At the mouth of a wafer dryer's wet bowl, this ring gives the door's inflatable seal its sealing face and joins the bowl to the front panel. Depths count from the panel's face: the seal, 245 mm across when vented, lies from 6.5 to 15 mm and swells at up to 2.4 bar against a bore of 248.4 mm; the panel is 3.42 mm thick with a 255.4 mm hole, and a 3.18 mm insulating ring lies behind it, both held by six M4 screws on a 276 mm circle, every 60 degrees from the horizontal. A rolled 316L shell, 248.4 mm inside and 1.9 mm thick, comes from behind, and a support bracket takes four M5 screws on the same circle, 20 and 45 degrees either side of the lowest point; deionized water and warm nitrogen wet the inside, and 300 are made yearly.

An inflatable seal needs a round, smooth bore, which a rolled sheet can't promise. So the mouth is a ring of its own, turned from a rolled 316L ring and electropolished with the welded bowl.

The bore runs straight from 1.5 to 16.3 mm deep, so the whole seal bears on it. In front, it opens by 2 mm in diameter to ease the seal in. The nose that passes through the panel is 255 mm across, which leaves a wall of 3.3 mm. Even alone it would see only 0.24 x 124.2 / 3.3 = 9 MPa from the seal.

The flange is 292 mm across and starts 6.6 mm deep, behind panel and insulating ring. It is 12.7 mm thick, enough to tap for the six M4 and four M5 screws.

At the rear, the shell slides 5.5 mm into a 252.4 mm seat and ends flush with the bore. A lip 1.8 mm thick and 2.5 mm long surrounds it there. It is about as thin as the shell, so both edges melt evenly; the thick flange would draw the heat away. A second weld, from inside, closes the joint between shell and bore at 16.3 mm deep. It is dressed flush before the bowl is polished, so that the lap traps neither acid nor rinse water.

CAD program (FreeCAD, mm):

```python
"""Bowl ring. The door seal bears in its bore; a lip as thin as the shell takes the weld."""

import math
import FreeCAD as App
import Part
from FreeCAD import Vector

WELD_FIT = 0.2
BOWL_ID = 248.4
BOWL_T = 1.9
BOWL_R = BOWL_ID / 2 + BOWL_T
PANEL_T = 3.42
BREAK_T, FLANGE_D, FLANGE_T, MOUTH_D, SHELL_SEAT = 3.18, 292, 12.7, 255, 3
FLANGE_FRONT = PANEL_T + BREAK_T
FLANGE_BACK = FLANGE_FRONT + FLANGE_T
FLANGE_PCD, PANEL_SCREW_ANGLES, BRACKET_SCREW_ANGLES = 276, range(0, 360, 60), (225, 250, 290, 315)
WELD_LIP = 2.5
MOUTH_LEAD_IN = (2, 1.5)
SHELL_FROM = FLANGE_BACK - SHELL_SEAT


def circle_of(pcd, angles):
    return [(pcd / 2 * math.cos(math.radians(a)), pcd / 2 * math.sin(math.radians(a))) for a in angles]


def bore(shape, d, z0, z1, at=((0, 0),)):
    return shape.cut([Part.makeCylinder(d / 2, z1 - z0, Vector(x, y, z0)) for x, y in at])


def turned(*profile):
    """Revolves a profile of (diameter, z) about z."""
    points = [Vector(d / 2, 0, z) for d, z in profile]
    half = Part.Face(Part.makePolygon(points + points[:1]))
    return half.revolve(Vector(0, 0, 0), Vector(0, 0, 1), 360)


seat, lip, (taper, taper_l) = 2 * BOWL_R + WELD_FIT, 2 * (BOWL_R + BOWL_T), MOUTH_LEAD_IN
ring = turned((BOWL_ID + taper, 0), (MOUTH_D, 0), (MOUTH_D, FLANGE_FRONT), (FLANGE_D, FLANGE_FRONT), (FLANGE_D, FLANGE_BACK), (lip, FLANGE_BACK),
              (lip, FLANGE_BACK + WELD_LIP), (seat, FLANGE_BACK + WELD_LIP), (seat, SHELL_FROM), (BOWL_ID, SHELL_FROM), (BOWL_ID, taper_l))
ring = bore(ring, 4, FLANGE_FRONT, FLANGE_BACK, circle_of(FLANGE_PCD, PANEL_SCREW_ANGLES))
ring = bore(ring, 5, FLANGE_FRONT, FLANGE_BACK, circle_of(FLANGE_PCD, BRACKET_SCREW_ANGLES))

result = ring
Part.show(result)
```
